This is the outer beam of a telescopic arm, carried on a column; lengths are from the column's axis. It ends 542 mm ahead and 750 mm behind. A 60 mm square slide runs inside. Two rollers, 40 mm in diameter and 42 mm wide together, carry it from below at 516 mm ahead, and go in from underneath. At the slide's tail, 63.7 mm wheels, ground to suit the tracks, run with 0.3 mm play between 2 mm tracks on roof and floor, each pressing with up to 4.6 kN. A 16 mm peg under the slide travels from 285 to 635 mm behind, with a 40 mm buffer beyond each end. Guide pads of 10 mm enter from above at 518 mm and from both sides at 503 mm ahead, 15 mm above the axis. An M8 clamp screw acts from below at 300 mm ahead. Track screws (M5, 24 mm apart) sit at 742 mm and end-cap screws (M6) at 732 mm behind. The loaded arm puts 1,400 N·m on the column. Twenty a year.

Wheels, play and two tracks add up to 68 mm, which is the inside of a standard 80 × 80 × 6 mm hollow section. Its sides may stray by 1%, or 0.8 mm, which is more than the play, so the wheels are ground to suit. S355 section is sawn to 1,292 mm and milled, so the box needs no long corner welds.

Bending is mild: even the whole 1,400 N·m on about 37 cm³ would be 38 MPa. The 6 mm wall is there for the wheels, which press on the roof and floor between the side walls.

The large openings are in the floor. At the nose an open notch, 44 mm wide and 50 mm long, lets the rollers in. Behind the column a slot of 446 × 18 mm gives the peg its 350 mm of travel and houses both buffers: 350 + 16 + 80. The section stays closed over the column, where bending peaks. The pads have 10.2 mm holes, and the M5 track screws pass through roof and floor.

The section's seam lies in the floor, and the slot takes away its inside bead only from 237 to 683 mm behind. The lower track runs from 220 to 750 mm, so both its ends would lie on the bead, which can lift them by more than the 0.3 mm play. The bead is therefore ground flush from 215 to 237 mm and from 683 to 750 mm, once the slot is milled. Both stretches are reached from the open tail; the farther one lies up to 535 mm deep and takes a long-shanked grinder, watched from the tail with a lamp in the bore. The track, laid in loose, must then lie without rocking.

CAD program (CadQuery, mm):

```python
"""Boom tube."""

import cadquery as cq

CLEAR = {3: 3.4, 4: 4.5, 5: 5.5, 6: 6.6, 8: 9, 10: 11, 12: 13, 16: 17.5}
BOOM_W, BOOM_WALL, BOOM_R, BOOM_YS = 80, 6, 12, (-542, 750)  # hollow section to EN 10219, with its seam in the floor
REACH = 350
COLLAR_YS = (BOOM_YS[0], -490)
NOTCH_W = 44
NOTCH_R = 5.5
PAD_HOLE = 10.2
TOP_SCREW_Y = -518
SIDE_SCREW = (-503, 15)
TRACK_M = 5
TRACK_HOLES = [(-12, 742), (12, 742)]
PEG_D = 16
PEG_Y = 635
PEG_SLOT = 18
BUFFER = (40, 16, 15)
SLOT_Y = PEG_Y - REACH / 2
CLAMP_M, CLAMP_Y = 8, -300
TAIL_M = 6
TAIL_SCREW_Y = 732
PEG_TRACK = (REACH + PEG_D + 2 * BUFFER[0], PEG_SLOT, (0, SLOT_Y))


def square_bar(width, r, ys):
    """A square bar along y with corner radius r."""
    return (
        cq.Workplane("XZ", origin=(0, ys[0], 0))
        .rect(width, width)
        .extrude(ys[0] - ys[1])
        .edges("|Y")
        .fillet(r)
    )


half = BOOM_W / 2
tube = square_bar(BOOM_W, BOOM_R, BOOM_YS).cut(
    square_bar(BOOM_W - 2 * BOOM_WALL, BOOM_R - BOOM_WALL, BOOM_YS)
)

notch_ys = (BOOM_YS[0] - half, COLLAR_YS[1] - 2)
notch = (
    cq.Workplane("XY", origin=(0, sum(notch_ys) / 2, -half))
    .rect(NOTCH_W, notch_ys[1] - notch_ys[0])
    .extrude(half)
    .edges("|Z")
    .fillet(NOTCH_R)
)

length, width, (slot_x, slot_y) = PEG_TRACK
# the seam's inside bead is ground flush at y = 215 to 237 and 683 to 750, under the track's ends
peg_slot = cq.Workplane("XY", origin=(slot_x, slot_y, -half)).slot2D(length, width, 90).extrude(half)

clamp_hole = cq.Workplane("XY", origin=(0, CLAMP_Y, -half)).circle(CLAMP_M / 2).extrude(half)
top_hole = cq.Workplane("XY", origin=(0, TOP_SCREW_Y, 0)).circle(PAD_HOLE / 2).extrude(half)
side_holes = cq.Workplane("YZ").pushPoints([SIDE_SCREW]).circle(PAD_HOLE / 2).extrude(half, both=True)
track_holes = cq.Workplane("XY").pushPoints(TRACK_HOLES).circle(CLEAR[TRACK_M] / 2).extrude(half, both=True)
tail_holes = cq.Workplane("YZ").pushPoints([(TAIL_SCREW_Y, 0)]).circle(TAIL_M / 2).extrude(half, both=True)

result = (
    tube.cut(notch)
    .cut(peg_slot)
    .cut(clamp_hole)
    .cut(top_hole)
    .cut(side_holes)
    .cut(track_holes)
    .cut(tail_holes)
)
```
